Frame inside a robot's forearm, which is a channel of 3 mm sheet, open below. It keeps the lower edges from folding in or out, and carries a belly cover.

- Datum: z = 0 at elbow height, y = 0 in the middle.
- Channel: 150 between its sides, roof at z = 72. Each side has holes for M6 screws at z = 10 and 48. An arm has two frames: at one the sides reach down to z = -47, at the other to z = -83.
- Belly cover: flat sheet against z = -40, with M5 screws at y = ±55.
- A ram's tube, 42 across, passes along the middle. Its axis moves between z = -35 and -4.
- Two cable runs, up to 9 thick, pass at y = ±32, z about 48, and want something above to be tied to.
- Each lower edge carries about 5 kN of compression. Hold it sideways with 2 % of that, 100 N.
- 80 a year, fitted from below.

The ram needs the middle and has to swing down through the opening, so the frame is a hoop open at the bottom: two legs and a bar under the roof. The opening is 84 wide at the foot and 108 higher up, which leaves the tube 21 mm on each side.

The thin bar is the weak section. 100 N at the lower edge, at most 147 mm below its middle, gives 14.7 N m. In a bar 10 high and 12 thick that is 14,700 / 200 = 74 MPa, well within 6061-T6.

The 12 mm plate is thick enough for screws in its edges. M6 threads 12 deep go into the 21 mm legs from the sides, and M5 into the feet from below. No brackets or welds are needed, and the frame can come out again.

It is laser-cut, then tapped. The top stops 3 mm short of the roof, so it seats on the sides alone. A frame 150 wide in a channel of 150 would leave nothing for paint or a wide cut, so each side stands back 0.2 mm, for a width of 149.6; the M6 screws draw the sheet in. Cable tie mounts are bonded to the bar's underside.

The model, in build123d:

```python
"""Bulkhead."""

import math
from build123d import *

X, Y, Z = Vector(1, 0, 0), Vector(0, 1, 0), Vector(0, 0, 1)
SIDES = (-1, 1)  # right, left; rear, front
PITCH = {3: 0.5, 4: 0.7, 5: 0.8, 6: 1, 8: 1.25, 10: 1.5}  # ISO 261 coarse
FORE_T = 3
BEAM_Y = 78
BEAM_TOP = 75
BULKHEAD_T = 12
BULKHEAD_SCREWS = (10, 48)
BELLY_Z = -40
BELLY_Y = 55
BULKHEAD_BAR = 59


def at(x=0, y=0, z=0, way=Z, toward=None):
    """A place whose z axis points along way."""
    return Plane((x, y, z), x_dir=toward or (Y if abs(way.X) > 0.9 else X), z_dir=way).location


def on_top(points, z, way=Z):
    return [at(x, y, z, way) for x, y in points]


def outline(corners):
    """A face through corners (x, y), (x, y, radius) or (x, y, -chamfer)."""
    spots, edges, ends = [Vector(*c[:2]) for c in corners], [], []
    for k, (p, c) in enumerate(zip(spots, corners)):
        size = c[2] if len(c) > 2 else 0
        a, b = (spots[k - 1] - p).normalized(), (spots[(k + 1) % len(spots)] - p).normalized()
        half = math.radians(a.get_angle(b)) / 2
        reach = size / math.tan(half) if size > 0 else -size
        ends.append((p + a * reach, p + (a + b).normalized() * (size / math.sin(half) - size) if size > 0 else None, p + b * reach))
    for (start, crown, end), (following, _, _) in zip(ends, ends[1:] + ends[:1]):
        if (end - start).length > 1e-6:
            edges.append(Edge.make_line(start, end) if crown is None else Edge.make_three_point_arc(start, crown, end))
        if (following - end).length > 1e-6:
            edges.append(Edge.make_line(end, following))
    face = Face(Wire(edges))
    return face if face.normal_at().Z > 0 else outline(corners[::-1])


def drill(d, depth, places):
    """Holes that go in against each place's z axis."""
    with Locations(*places):
        Cylinder(d / 2, depth, align=(Align.CENTER, Align.CENTER, Align.MAX), mode=Mode.SUBTRACT)


def tap(d, depth, places):
    """Blind threads, drilled three pitches deeper."""
    drill(d, depth, places)
    drill(round(d - PITCH[d] + 0.01, 1), depth + 3 * PITCH[d], places)


y, top = BEAM_Y - FORE_T - 0.2, BEAM_TOP - FORE_T - 3  # 0.2 a side for paint and a wide cut
with BuildPart() as part:
    half = [(y, top, -6), (y, BELLY_Z), (42, BELLY_Z), (42, -12, 5), (54, -4, 5), (54, BULKHEAD_BAR, 10)]
    extrude(Plane.YZ * outline(half + [(-c[0], *c[1:]) for c in half[::-1]]), BULKHEAD_T / 2, both=True)
    tap(6, 12, [at(0, s * y, z, Y * s) for s in SIDES for z in BULKHEAD_SCREWS])
    tap(5, 12, on_top([(0, s * BELLY_Y) for s in SIDES], BELLY_Z, -Z))

result = part.part
```
